- Drives the input shaft of a robot's wrist reducer from a toothed belt.
- Belt: HTD, 5 mm pitch, 9 mm wide. The driver has 24 teeth, and this shaft must turn at three quarters of its speed.
- Axial sizes count outward from the shaft's end face. The belt runs from −1.3 to 7.7 mm.
- The driver's only flange holds the belt's inner edge.
- Shaft end: 25 mm diameter, four M3 threads on a 17 mm circle. The reducer's face is at −4 mm.
- A cover's inside is at 13.7 mm.
- Peak torque 1.46 N m, up to about 2,900 rpm.
- Enclosed and dry.
- Make 300 a year.

Three quarters of the driver's speed means 32 teeth. At their 25.5 mm pitch radius, 1.46 N m is a belt pull of only 57 N, so aluminium 6061-T6 is enough and keeps the fast-turning mass low.

The blank is turned. A 25 mm recess, 2 mm deep, centres it on the shaft, and a 5 mm web takes four M3 screws. They carry 1.46 / 0.0085 = 172 N between them. Their heads sit in a 26 mm recess, so nothing stands beyond the rim at 10.3 mm, which leaves 3.4 mm to the cover.

The toothed face is 10.3 mm wide for the 9 mm belt. It has a flange only on the outside, as the driver's flange guards the other edge. That also leaves the inner end of the grooves open.

Two small end mills plunge each groove, one for the root and one for the mouth. The part is then anodised.

The part in FreeCAD (millimetres):

```python
"""J5 pulley. Z points outward along the shaft, whose end face lies at z = 20.5."""

import math
import FreeCAD as App
import Part
from FreeCAD import Vector

Z = Vector(0, 0, 1)
CLEAR = {3: 3.4, 4: 4.5, 5: 5.5, 6: 6.6, 8: 9, 10: 11, 12: 13.5}


def sin(degrees):
    return math.sin(math.radians(degrees))


def cos(degrees):
    return math.cos(math.radians(degrees))


def polar(r, degrees, z=0.0):
    return Vector(r * cos(degrees), r * sin(degrees), z)


def ring(circle, count, start=0.0, height=0.0):
    """The points of a bolt circle."""
    return [polar(circle / 2, start + 360 * k / count, height) for k in range(count)]


def lathe_body(outside, inside):
    points = [Vector(r, 0, z) for r, z in outside + inside[::-1]]
    half = Part.Face(Part.makePolygon(points + points[:1]))
    return half.revolve(Vector(0, 0, 0), Z, 360)


C = 0.5  # lead-in on turned pieces
BELT_PITCH = 5
PITCH_LINE = 0.57
GROOVE = {3.175: 2.2, 3.969: 1.1}  # diameter and depth of the two end-mill plunges that form a groove's root and mouth
J5_TEETH = 32
TEETH_FROM = 18.5
J5_TEETH_TO = 28.8
FLANGE_THICK = 2
J5_SHAFT = 25
J5_SHAFT_CIRCLE = 17
J5_SHAFT_END = 20.5
PULLEY_WEB = 5


def tip(teeth):
    return teeth * BELT_PITCH / 2 / math.pi - PITCH_LINE


J5_PULLEY_OUT = [(tip(J5_TEETH), TEETH_FROM), (tip(J5_TEETH), J5_TEETH_TO), (tip(J5_TEETH) + 3, J5_TEETH_TO), (tip(J5_TEETH) + 3, J5_TEETH_TO + FLANGE_THICK)]
J5_PULLEY_IN = [(J5_SHAFT / 2 + C, TEETH_FROM), (J5_SHAFT / 2, TEETH_FROM + C), (J5_SHAFT / 2, J5_SHAFT_END), (5.5, J5_SHAFT_END), (5.5, J5_SHAFT_END + PULLEY_WEB), (13, J5_SHAFT_END + PULLEY_WEB), (13, J5_TEETH_TO + FLANGE_THICK)]


def groove_circle(teeth, d):
    return 2 * (tip(teeth) - GROOVE[d]) + d


def grooves(teeth):
    gaps = []
    for d in GROOVE:
        plunge = Part.makeCylinder(d / 2, J5_TEETH_TO - TEETH_FROM, Vector(groove_circle(teeth, d) / 2, 0, TEETH_FROM))
        gaps += [plunge.rotated(Vector(0, 0, 0), Z, 360 * k / teeth) for k in range(teeth)]
    return gaps


screw_holes = [Part.makeCylinder(CLEAR[3] / 2, PULLEY_WEB + 2, spot) for spot in ring(J5_SHAFT_CIRCLE, 4, 45, J5_SHAFT_END - 1)]

pulley = lathe_body(J5_PULLEY_OUT, J5_PULLEY_IN)
pulley = pulley.cut(grooves(J5_TEETH))
pulley = pulley.cut(screw_holes)

result = pulley.removeSplitter()
Part.show(result)
```
